Customers lay air and signal lines beside our robot track, and these need a guard against trolleys, feet and chips. Design one 3 m length of it.

Measure outward from the outer face of the cable tray's wall, and upward from the floor. Two flat steel bearers, 60 mm wide, carry your piece. Their tops are 4.8 mm up, they end 49.5 mm out, and they stand 475 and 2,525 mm from one end of the bay. Stay between 5 and 210 mm out and below 310 mm. Lines must go in from the tray side, over the tray's wall, whose top is 115 mm up, along the whole length. Lengths follow each other every 3,000 mm and must not touch. Three go on each track: 600 a year.

The lines go in sideways, so the section is a C with its mouth toward the tray. Two bends in one sheet make it, with no seam.

I use 3.04 mm S235, cut by laser and folded to 4 mm inside radius. The C is 180 mm deep and 276 mm high, which leaves about 177 × 270 mm inside. Its closed back faces the aisle and takes the knocks. That tall back also stiffens the duct over the 2,050 mm between bearers.

The mouth stands 9.5 mm from the tray's wall, so the lower flange lies 40 mm on each bearer, enough for a weld. The other 140 mm overhangs, so this is a guard and not a step. At 2,998 mm long, it leaves 2 mm to the next length.

The part in build123d (millimetres):

```python
"""Side duct. X runs from the track's centre line: the outer face of the tray's wall is at X = -748.5, and outward is -X. Y runs from the end of the bay, Z up from the floor."""

from math import atan2, cos, degrees, pi, radians, sin
from typing import NamedTuple
from build123d import *

CUT = Mode.SUBTRACT
LEAD_IN, REAMER_ROOM = 0.8, 1.5
METRIC = {3: (0.5, 3.4, 6.5, 5.5, 2.5), 4: (0.7, 4.5, 8, 7, 3), 5: (0.8, 5.5, 10, 8.5, 4), 6: (1, 6.6, 11, 10, 5), 8: (1.25, 9, 15, 13, 6),
          10: (1.5, 11, 18, 16, 8), 12: (1.75, 13.5, 20, 18, 10), 16: (2, 17.5, 26, 24, 14), 20: (2.5, 22, 33, 30, 17), 24: (3, 26, 40, 36, 19)}


def sign(way):
    return -1 if way[0] == "-" else 1


def point(way, level, spot=(0, 0)):
    u, v = spot
    return Vector({"X": (level, u, v), "Y": (u, level, v), "Z": (u, v, level)}[way[-1]])


def toward(way):
    return point(way, sign(way))


def on(way, level, spot=(0, 0), turn=0):
    """A place whose z looks along way, and whose x lies at the angle turn in the sketch across it."""
    return Location(Plane(point(way, level, spot), x_dir=point(way, 0, polar(1, turn)), z_dir=toward(way)))


def across(axis, level):
    return {"X": Plane.YZ.offset(level), "Y": Plane.XZ.offset(-level), "Z": Plane.XY.offset(level)}[axis]


def polar(radius, angle, centre=(0, 0)):
    return centre[0] + radius * cos(radians(angle)), centre[1] + radius * sin(radians(angle))


def outline(plane, corners):
    """A sketch through corners (u, v) or (u, v, radius)."""
    if sum(a[0] * b[1] - a[1] * b[0] for a, b in zip(corners, [*corners[1:], corners[0]])) < 0:
        corners = corners[::-1]
    with BuildSketch(plane) as sketch:
        Polygon(*[c[:2] for c in corners], align=None)
        for u, v, radius in (c for c in corners if len(c) > 2 and c[2]):
            fillet(sketch.vertices().sort_by_distance((u, v, 0))[0], radius)
    return sketch.sketch


def prism(axis, start, end, corners, mode=Mode.ADD):
    return extrude(outline(across(axis, start), corners), end - start, dir=toward(axis), mode=mode)


def spun(axis, profile, spot=(0, 0), mode=Mode.ADD):
    """A profile of (diameter, level) revolved about the axis through spot."""
    origin, radial = point(axis, 0, spot), point(axis, 0, (1, 0))
    plane = Plane(origin, x_dir=radial, z_dir=radial.cross(toward(axis)))
    return revolve(outline(plane, [(c[0] / 2, *c[1:]) for c in profile]), Axis(origin, toward(axis)), mode=mode)


def pattern(tool, places, mode=CUT):
    add([place * tool for place in places], mode=mode)


def pitch_of(hole):
    return hole.pitch or METRIC[hole.d][0]


def tap_drill(hole):
    """Diameter and depth of the hole under a thread."""
    return round(hole.d - pitch_of(hole) + 0.01, 1), hole.depth + 2 * pitch_of(hole)


def drill(holes):
    for hole in holes:
        side = [(hole.d, hole.above), (hole.d, -hole.depth)]
        if hole.kind == "bore":
            side = [(hole.d + 2 * LEAD_IN, 0), (hole.d, -LEAD_IN), side[1]]
        if hole.kind == "cone":
            side = [side[0], (hole.core, (hole.core - hole.d) / 2), (hole.core, -hole.depth)]
        if hole.kind == "tap":
            core, depth = tap_drill(hole)
            side += [(core, -hole.depth), (core, -depth)]
        if hole.kind == "ream":
            side[1] = hole.d, -hole.depth - REAMER_ROOM
        tool = spun("Z", [(0, side[0][1]), *side, (0, side[-1][1] - 0.3 * hole.d * (hole.kind == "ream"))], mode=Mode.PRIVATE)
        pattern(tool, [on(hole.way, hole.level, spot) for spot in hole.spots])


class Fold(NamedTuple):
    """Sheet folded along axis. line is one face of it; the metal lies to the left of that line."""
    axis: str
    start: float
    end: float
    thickness: float
    line: tuple

    @property
    def radius(self):
        return round(1.3 * self.thickness, 1)

    @property
    def headings(self):
        return [atan2(b[1] - a[1], b[0] - a[0]) for a, b in zip(self.line, self.line[1:])]

    @property
    def bends(self):
        return [(b - a + pi) % (2 * pi) - pi for a, b in zip(self.headings, self.headings[1:])]


def fold(sheet):
    near, far = [], []
    for corner, heading, bend in zip(sheet.line, [sheet.headings[0], *sheet.headings], [0, *sheet.bends, 0]):
        radii = (sheet.radius + sheet.thickness, sheet.radius)[::1 if bend > 0 else -1] if bend else (0, 0)
        near.append((*corner, radii[0]))
        far.append((*polar(sheet.thickness / cos(bend / 2), degrees(heading + bend / 2) + 90, corner), radii[1]))
    prism(sheet.axis, sheet.start, sheet.end, near + far[::-1])


SECTION = 3000
BEARER_THICK = 4.76
DUCT_X = (-938, -758)
DUCT_TOP = 281
DUCT = Fold("Y", 1, SECTION - 1, 3.04, ((DUCT_X[1], DUCT_TOP), (DUCT_X[0], DUCT_TOP), (DUCT_X[0], BEARER_THICK), (DUCT_X[1], BEARER_THICK)))
sheet = DUCT
holes = ()

with BuildPart() as part:
    fold(sheet)
    drill(holes)

result = part.part
```
